- Purpose: the fixed hand grip at the rear of a keyless drill chuck. The user holds it still while turning the sleeve in front. It also keeps that sleeve from sliding back.
- Datum: z runs rearward along the chuck's axis.
- Chuck body: ground seat 25.97 mm across from z = 84 to 94, with a shoulder 27.97 mm across at z = 84. A 90° conical dimple, 4.5 mm across, is sunk in the seat at z = 88.4.
- Sleeve: its rear face, 38 mm across, turns at z = 83.9 and must not be rubbed in normal use.
- Room: 55 mm across, nothing behind z = 94, nothing proud of the rim.
- Load: 5 N·m by hand, often with oily fingers.
- It must come off for service.
- 5,000 a year.

The load is light: 5 N·m is about 210 N at the rim and 385 N at the seat. Plain C45 does, turned and knurled from bar, then blackened against rust.

I make it 48 mm across and 9 mm wide, from z = 84 to 93, with a diamond knurl of 1.2 mm pitch for oily fingers. Chamfers of 1 mm end the knurl on both sides. The 26 mm bore slides onto the ground seat, and the front face rests on the shoulder, 0.1 mm clear of the sleeve.

One radial M5 hole takes a cone-point set screw that enters the dimple, so the collar can't turn and still comes off. The hole is at mid-width, z = 88.5. That is 0.1 mm behind the dimple, so the cone pulls the collar forward onto its shoulder. It leaves 2 mm of metal each side of the thread. An 8 mm screw ends well below the rim.

CAD program (CadQuery, mm):

```python
"""Collar."""

from math import cos, pi, radians, sin
import cadquery as cq

FINE_EDGE = 0.3
KNURL_PITCH, KNURL_ANGLE, KNURL_DEPTH = 1.2, 30, 0.3
KNURL_SINK = 0.02  # of the tips under the nominal radius
COLLAR_D, COLLAR_FRONT, COLLAR_REAR, COLLAR_EDGE = 48, 84, 93, 1
COLLAR_BORE_D = 26  # the front face rests on the chuck body's shoulder
SET_SCREW_D = 5
SET_SCREW_Z = (COLLAR_FRONT + COLLAR_REAR) / 2


def knurled_bar(d, start, end):
    """A bar covered in pyramids from start to end, with their tips just under d."""
    teeth = round(pi * d * cos(radians(KNURL_ANGLE)) / KNURL_PITCH)
    rows = round((end - start) * 2 * sin(radians(KNURL_ANGLE)) / KNURL_PITCH)
    levels = [-1] + [start + k * (end - start) / rows for k in range(-1, rows + 2)]

    def node(i, k):  # tips and roots alternate round the bar and along it
        r = d / 2 - (KNURL_DEPTH if (i + k) % 2 else KNURL_SINK)
        return r * cos(pi * i / teeth), r * sin(pi * i / teeth), levels[k]

    facets = [[node(i, k) for i in range(2 * teeth)] for k in (0, len(levels) - 1)]
    for k in range(len(levels)):
        for i in range(k % 2, 2 * teeth, 2):
            facets += [[node(i, k), node(i + side, k), node(i, row)] for side in (-1, 1) for row in (k - 1, k + 1) if 0 <= row < len(levels)]
    faces = [cq.Face.makeFromWires(cq.Wire.makePolygon([cq.Vector(*p) for p in facet], close=True)) for facet in facets]
    return cq.Workplane(obj=cq.Solid.makeSolid(cq.Shell.makeShell(faces)))


collar = (
    cq.Workplane("XY", origin=(0, 0, COLLAR_FRONT))
    .circle(COLLAR_D / 2)
    .circle(COLLAR_BORE_D / 2)
    .extrude(COLLAR_REAR - COLLAR_FRONT)
    .edges(cq.selectors.RadiusNthSelector(-1))
    .chamfer(COLLAR_EDGE)
    .edges(cq.selectors.RadiusNthSelector(0))
    .chamfer(FINE_EDGE)
)
collar = collar.intersect(knurled_bar(COLLAR_D, COLLAR_FRONT + COLLAR_EDGE, COLLAR_REAR - COLLAR_EDGE))

set_screw_hole = (
    cq.Workplane(cq.Plane(origin=(0, 0, SET_SCREW_Z), xDir=(0, 0, -1), normal=(1, 0, 0)))
    .circle(SET_SCREW_D / 2)
    .extrude(COLLAR_D / 2)
)
result = collar.cut(set_screw_hole)
```
